Subject: bracket for a tilting camera, behind the dome of an underwater vehicle. It sits in dry air.

Origin: where the tilt axis crosses the hull's axis; x forward, y to port.

- It mounts on the rear face of a ring's web, at x = -26, with two M3 threads at y = ±39.5. The web is open 72 mm across in the middle. The tube behind it has a 93 mm bore.
- The camera cradle fills y = 13.5 to -21 and swings ±80°. It needs 24 mm free behind the axis.
- To port, a servo drives the cradle. Its case is 23 x 12 mm, 6 mm of that ahead of the axis. Its top faces the cradle at y = 16, and its ears seat at y = 20, with holes for 2.2 mm tapping screws at x = 8.8 and -19.8.
- To starboard, the cradle turns on a 3 mm pin, and a second one at x = -6.5 stops it at both ends.

The servo stalls at 0.2 N m. 200 a year.

A fork with two different arms on a cross plate would take several set-ups to mill. At 200 a year it is sintered in PA12 in one piece.

The foot is a plate 88 x 18 x 4 mm behind the ring's web. Its rounded corners clear the tube by about 2 mm. Both arms reach forward through the web's opening, outside the cradle's sweep.

The port arm is 4 mm thick, from y = 16 to 20, so the servo's ears bear on its outer face while the case passes through a 23.5 x 12.5 mm window. Its screws cut their own thread in 1.7 mm holes.

The starboard arm starts 0.3 mm from the cradle and is 5 mm thick, for a long grip on the pins. Their seats are reamed to 2.95 mm, so the pins press in. A stalled servo loads the stop pin with 0.2 / 0.0065 = 31 N.

The part in FreeCAD (millimetres):

```python
"""Camera base. A fork on the front ring's web, about the tilt axis"""

import FreeCAD as App
import Part
from FreeCAD import Vector

HULL_HALF = 104
SPIGOT_L = 10
WEB_SCREW_R = 39.5
WEB_X = HULL_HALF - SPIGOT_L
TILT_X = 120
STOP_R = 6.5
ARM_T, ARM_PORT, ARM_STBD, ARM_H = 4, 16, -21.3, 18
TILT_SERVO = dict(nose=6, tail=17, wide=12, high=20, ear=4, spline=4.8)
SERVO_HOLE = 2.8
PIN_D = 3

X, Y = Vector(1, 0, 0), Vector(0, 1, 0)


def servo_holes(servo):
    return servo["nose"] + SERVO_HOLE, -servo["tail"] - SERVO_HOLE


back, servo = WEB_X - TILT_X, TILT_SERVO

# Web plate
width = 2 * WEB_SCREW_R + 9
plate = Part.makeBox(ARM_T, width, ARM_H, Vector(back - ARM_T, -width / 2, -ARM_H / 2))
corners = [e for e in plate.Edges if e.BoundBox.XLength > ARM_T / 2]
plate = plate.makeFillet(5, corners)
plate = plate.cut([
    Part.makeCylinder(1.7, ARM_T, Vector(back - ARM_T, y, 0), X)
    for y in (-WEB_SCREW_R, WEB_SCREW_R)
])

# Port arm, with the servo's window and screw holes
front = servo["nose"] + 6
arm = Part.makeBox(front - back, ARM_T, ARM_H, Vector(back, ARM_PORT, -ARM_H / 2))
corners = [
    e for e in arm.Edges
    if e.BoundBox.YLength > ARM_T / 2 and e.CenterOfMass.x > front - 0.01
]
arm = arm.makeFillet(4, corners)
window_l, window_h = servo["nose"] + servo["tail"] + 0.5, servo["wide"] + 0.5
window_x = (servo["nose"] - servo["tail"]) / 2
window = Part.makeBox(
    window_l, ARM_T, window_h, Vector(window_x - window_l / 2, ARM_PORT, -window_h / 2)
)
arm = arm.cut([window] + [
    Part.makeCylinder(0.85, ARM_T, Vector(x, ARM_PORT, 0), Y) for x in servo_holes(servo)
])

# Starboard arm, with the pivot and stop pin holes
r = ARM_H / 2
top_back, top = Vector(back, ARM_STBD, r), Vector(0, ARM_STBD, r)
bottom_back, bottom = Vector(back, ARM_STBD, -r), Vector(0, ARM_STBD, -r)
profile = Part.Wire([
    Part.LineSegment(bottom_back, bottom).toShape(),
    Part.Arc(bottom, Vector(r, ARM_STBD, 0), top).toShape(),
    Part.LineSegment(top, top_back).toShape(),
    Part.LineSegment(top_back, bottom_back).toShape(),
])
pivot = Part.Face(profile).extrude(Vector(0, -(ARM_T + 1), 0))
pivot = pivot.cut([
    Part.makeCylinder(PIN_D / 2 - 0.025, ARM_T + 1, Vector(x, ARM_STBD, 0), -Y)
    for x in (0, -STOP_R)
])

result = plate.multiFuse([arm, pivot]).removeSplitter()
Part.show(result)
```
